Two uprights carry the drives of a laboratory exoskeleton behind a treadmill. Design the upright; the same one serves left and right.

Heights are from the floor. It stands on a floor bar 8 mm thick and 60 mm wide, which has a 9 mm hole under the upright's centre, countersunk from below. The uprights' centre lines are 185 mm apart, and the drives' axes lie between them, 75 mm from one and 110 mm from the other.

Plates are fixed across their front faces with M6 screws at 777, 853, 884, 960, 1,002, 1,078 and 1,128 mm. A diagonal brace meets the outer side at about 684 mm. The customer will want to shift these heights on later sets.

The two drives weigh 15 kg together, with their centre about 130 mm behind the uprights' centre lines. The rope's pull closes within each drive's own plate, but someone may tug at a tether. It is used indoors, and 40 a year are needed.

Seven fixing heights that may still move call for slots, not drilled holes. A 30 x 30 mm extruded profile with an 8 mm slot in each face takes nuts at any height, on the front for the plates and on the side for the brace. It is a stock section in 6063-T6, so the only work is sawing and one thread.

I cut it to 1,150 mm. On the 8 mm bar its top is at 1,158 mm, 30 above the highest screw. The drives put about 11.4 N m on the nearer upright (15 kg x 9.81 x 0.13 m x 110 / 185), and the brace props it below them.

At the foot the whole end face stands on the bar. The core is tapped M8, 25 mm deep, so one screw from beneath draws it down square without brackets.

The model, in FreeCAD:

```python
"""Stand post. Stands with its whole end face on the floor bar, drawn down by a screw in its core. Z = 0 is its foot, 8 mm above the floor."""

import FreeCAD as App
import Part
from FreeCAD import Vector

PROFILE, SLOT_MOUTH, SLOT_LIP, SLOT_INSIDE, SLOT_SHOULDER, SLOT_DEPTH, CORE_D = 30, 8.2, 2.2, 16.5, 4.5, 9, 6.8  # slot 8 series
CORNER_HOLE = 4
CORNER_PITCH = 23.2
POST_LENGTH = 1150
POST_THREAD = 25


def slot_outline():
    """One slot of the profile, with its mouth toward +Y."""
    face, mouth, inside = PROFILE / 2, SLOT_MOUTH / 2, SLOT_INSIDE / 2
    floor = inside - (SLOT_DEPTH - SLOT_SHOULDER)
    half = [(mouth, face), (mouth, face - SLOT_LIP), (inside, face - SLOT_LIP), (inside, face - SLOT_SHOULDER), (floor, face - SLOT_DEPTH)]
    points = [Vector(-x, y, 0) for x, y in half] + [Vector(x, y, 0) for x, y in reversed(half)]
    return Part.Face(Part.makePolygon(points + points[:1]))


post = Part.makeBox(PROFILE, PROFILE, POST_LENGTH, Vector(-PROFILE / 2, -PROFILE / 2, 0))
post = post.makeFillet(2, [e for e in post.Edges if e.BoundBox.ZLength > POST_LENGTH / 2])

slot = slot_outline().extrude(Vector(0, 0, POST_LENGTH))
cuts = [slot.rotated(Vector(0, 0, 0), Vector(0, 0, 1), angle) for angle in (0, 90, 180, 270)]
cuts.append(Part.makeCylinder(CORE_D / 2, POST_LENGTH))
for x in (-CORNER_PITCH / 2, CORNER_PITCH / 2):
    for y in (-CORNER_PITCH / 2, CORNER_PITCH / 2):
        cuts.append(Part.makeCylinder(CORNER_HOLE / 2, POST_LENGTH, Vector(x, y, 0)))
post = post.cut(cuts)
post = post.cut(Part.makeCylinder(8 / 2, POST_THREAD))

result = post
Part.show(result)
```
